Three 3 mm ceramic pins that lift a wafer stand on this carriage, at 17 mm radius (0°, 120°, 240°) round a fixed 7.94 mm vacuum stem, and it moves them through 32 mm. With the stem as origin, it is driven at (−55, 0) by a lead nut with a 10.2 mm body and M3 screws at y ±8, and carries two 12.05 mm guide bushes at (−55, ±32); each pin wears a rubber ring 6.8 mm across and 1.9 mm thick that must float sideways under a flat keeper, whose M3 screws lie at 17 mm radius at 60°, 180° and 300°. An inductive sensor at (−22, 0) must find metal 1 mm above it at the bottom of the travel. The pins carry 10 N, or the drive's full 200 N if they jam, and 200 carriages a year are wanted.

With the stem in the middle, the drive pushes 55 mm to one side, so the carriage is a stiff arm: 8 mm of aluminium 6061-T6, 86 mm wide at the bushes and tapering to 40 mm beyond the pins, where little moment is left. Through the holes for nut, nut screws and bushes 45 mm of width remains. A jam puts 200 × 55 / (45 × 8² / 6) = 23 MPa there.

It is milled, with every seat cut from the top in one set-up, which keeps pins and bushes true to each other. Each pin has a recess 8.5 mm wide and 2.1 mm deep, where its ring floats 0.85 mm to any side. A 5 mm hole goes on to 4 mm depth, and the pin stands on the 4 mm left below, so the ring carries no wafer load.

The 11 mm centre hole clears the stem by 1.5 mm. Another of 11 mm leaves 0.4 mm a side round the nut's body, so that the nut can find its own place before its screws are tightened. The flat underside is the sensor's target.

CAD program (CadQuery, mm):

```python
"""Platform."""

from math import cos, radians, sin
import cadquery as cq

DRIVE_X = -55
ROD_Y = 32
BUSH_D = 12
PLATFORM_T = 8
NUT_HOLE = 11
NUT_SCREWS = 16
PIN_SEAT = (8.5, 2.1)
KEEPER_HOLE = 5
PIN_R = 17
PIN_FOOT = 4


def polar(radius, *angles):
    return [(radius * cos(radians(a)), radius * sin(radians(a))) for a in angles]


def shifted(at, points):
    return [(at[0] + x, at[1] + y) for x, y in points]


PINS, KEEPER_SCREWS = polar(PIN_R, 0, 120, 240), polar(PIN_R, 60, 180, 300)
RODS = [(DRIVE_X, -ROD_Y), (DRIVE_X, ROD_Y)]
NUT_HOLES = shifted((DRIVE_X, 0), polar(NUT_SCREWS / 2, 90, 270))

rear, front, half = PIN_R + 9, DRIVE_X - 13, ROD_Y + 11
result = (
    cq.Workplane("XY")
    .polyline([(front, -half), (front + 24, -half), (rear, -20), (rear, 20), (front + 24, half), (front, half)])
    .close()
    .extrude(-PLATFORM_T)
    .edges("|Z")
    .fillet(10)
    .pushPoints(RODS)
    .hole(BUSH_D)
    .pushPoints([(DRIVE_X, 0), (0, 0)])
    .hole(NUT_HOLE)
    .pushPoints(NUT_HOLES + KEEPER_SCREWS)
    .hole(3)
    .pushPoints(PINS)  # the pins stand in these seats, and float with their rings
    .hole(PIN_SEAT[0], PIN_SEAT[1])
    .pushPoints(PINS)
    .hole(KEEPER_HOLE, PIN_FOOT)
)
```
